Equipment pushed into a cabinet at a slight angle can rub on the powder-coated steel upright beside it; 4,000 parts a year are needed to prevent that. The upright's flat inner face reaches from its top edge to 40 mm below it, where a bend begins. Two screws sit 20 mm below the top edge, each 248.5 mm from mid-length, with heads 10.5 mm in diameter and 3.3 mm high that must seat on the steel. The equipment enters through an opening whose edge lies 14.8 mm inboard of the upright's face, and the part must stay behind that line. It takes sideways nudges and sliding contact but no weight, in a dry, heated office.

A soft strip is enough, since nothing rests on it. Black closed-cell foam tape with an acrylic adhesive back needs no holes or clips, and its glue covers the whole face.

At 5 mm thick it stands 1.7 mm above the screw heads, so a case side lying along the strip meets foam first until it is squeezed by a third. It still lies 9.8 mm behind the edge of the opening. The 40 mm height covers the flat and stops where the bend begins, so no edge is left unsupported over the curve.

The length is 475 mm. Each end stops 11 mm from a screw's centre, which leaves 5.75 mm to the rim of the head for placing by hand. With square corners and the stock tape's own width, one straight rule crops each strip to length without side scrap.

The model, in OpenSCAD:

```openscad
// Side pad. Foam strip along x, lying on its adhesive face.

$fn = 96;

HEIGHT = 44;  // upright, outside; less than the 44.45 of one EIA-310 unit
SHEET = 2;
BEND_R = 2;  // inside
PAD_LENGTH = 475;  // ends short of the screw heads
PAD_HEIGHT = HEIGHT - SHEET - BEND_R;  // from the bend to the top edge
PAD_THICK = 5;  // covers an ISO 7380 M6 head, 3.3 high, until it is squeezed by a third

linear_extrude(PAD_THICK)
    square([PAD_LENGTH, PAD_HEIGHT], center = true);
```
